A 95 kg welding tractor is lifted by two eyes, and we need the upright that holds each eye over its frame. Take the top of the frame's eye plate as datum. The plate is 10 mm thick and has a 9 mm hole; the side of a beam runs 9 mm from the hole's axis under it, and there is room for a nut.

The eye is a mild steel ring, 30 mm outside and 20 inside, with its centre 89 mm up. A socket of 8.1 mm, 4 deep, in its underside takes your part, and the two are welded.

The tractor hangs tail down, so each eye is pulled at the top of its bore with 950 N at 23 degrees from vertical, mostly across the ring's plane. That already includes a factor of two. It is used outdoors and in flux dust. Sixty a year.

Bending decides this part. The sideways pull is 950 x sin 23° = 371 N. The worst section is where the 8 mm rod begins, 9 mm above the plate: the hook pulls 99 mm up, so 371 x 90 = 33.4 N m, or 664 MPa, plus 17 MPa of tension. Mild steel would yield, so I turn it from 42CrMo4, and quench and temper it together with the welded eye, which also heals the weld zone. The weld itself sits near the ring, where the moment is small.

A 16 mm collar rests on the plate, and a locking nut on the M8 stud below draws it down. The collar takes the moment and the thread is spared bending. Above the collar the rod tapers from 11 to 8 mm, so that there is no sharp step at the highest load. The stud is 21 mm long for plate and nut. Zinc flake protects it without pickling, which could make hardened steel brittle.

The model, in build123d:

```python
"""Eye rod."""

from functools import cache
from build123d import *

edge = 0.5  # lead-in on turned corners
beam_top = 300
eye_z = 399
eye_d = 30
eye_rod_d = 8
eye_plate_t = 10
eye_collar, eye_socket, eye_stud = 16, 4, 21
Z = Vector(0, 0, 1)


def at(point, axis=Z, x_dir=None):
    return (Plane(point, x_dir, axis) if x_dir else Plane(point, z_dir=axis)).location


def turned(start, outside, inside=(), broken=edge):
    """Half section of a round piece. Outside and inside are steps (d, up to z) or tapers (d, to d, up to z) from start on."""

    def corners(steps):
        z, found = start, []
        for *d, to in steps:
            found += [Vector(d[0] / 2, 0, z), Vector(d[-1] / 2, 0, z := to)]
        return found

    ring = corners(outside) + corners(inside or [(0, outside[-1][-1])])[::-1]
    ring = [p for p, q in zip(ring, ring[1:] + ring[:1]) if (p - q).length > 1e-6]
    points = []
    for a, b, c in zip(ring[-1:] + ring[:-1], ring, ring[1:] + ring[:1]):
        back, ahead = a - b, c - b
        size = min(broken, round(0.3 * min(back.length, ahead.length), 1))
        square = abs(back.normalized().dot(ahead.normalized())) < 1e-6
        if square and b.X > 0 and size > 0.15 and back.cross(ahead).Y > 0:
            points += [b + back.normalized() * size, b + ahead.normalized() * size]
        else:
            points.append(b)
    return Face(Wire.make_polygon(points))


def sink(steps):
    """Cuts a hole down from each current place; steps as for turned, by depth."""
    add(Solid.revolve(turned(0, steps, broken=0), 360, Axis.Z).rotate(Axis.X, 180), mode=Mode.SUBTRACT)


def centre_hole(d, z, way=1):
    with Locations(at((0, 0, z), Z * way)):
        sink([(d, 0, d / 2)])


eye_rod_l = eye_z - eye_d / 2 + eye_socket - beam_top - eye_plate_t


@cache
def make_eye_rod():
    """Its nut draws the collar down on the plate, so that the thread takes no bending."""
    with BuildPart() as rod:
        revolve(turned(-eye_stud, [(eye_rod_d, 0), (eye_collar, 2.5), (11, eye_rod_d, 9), (eye_rod_d, eye_rod_l)], broken=0.3), Axis.Z)
        centre_hole(3.2, eye_rod_l)
    return rod.part


result = make_eye_rod()
```
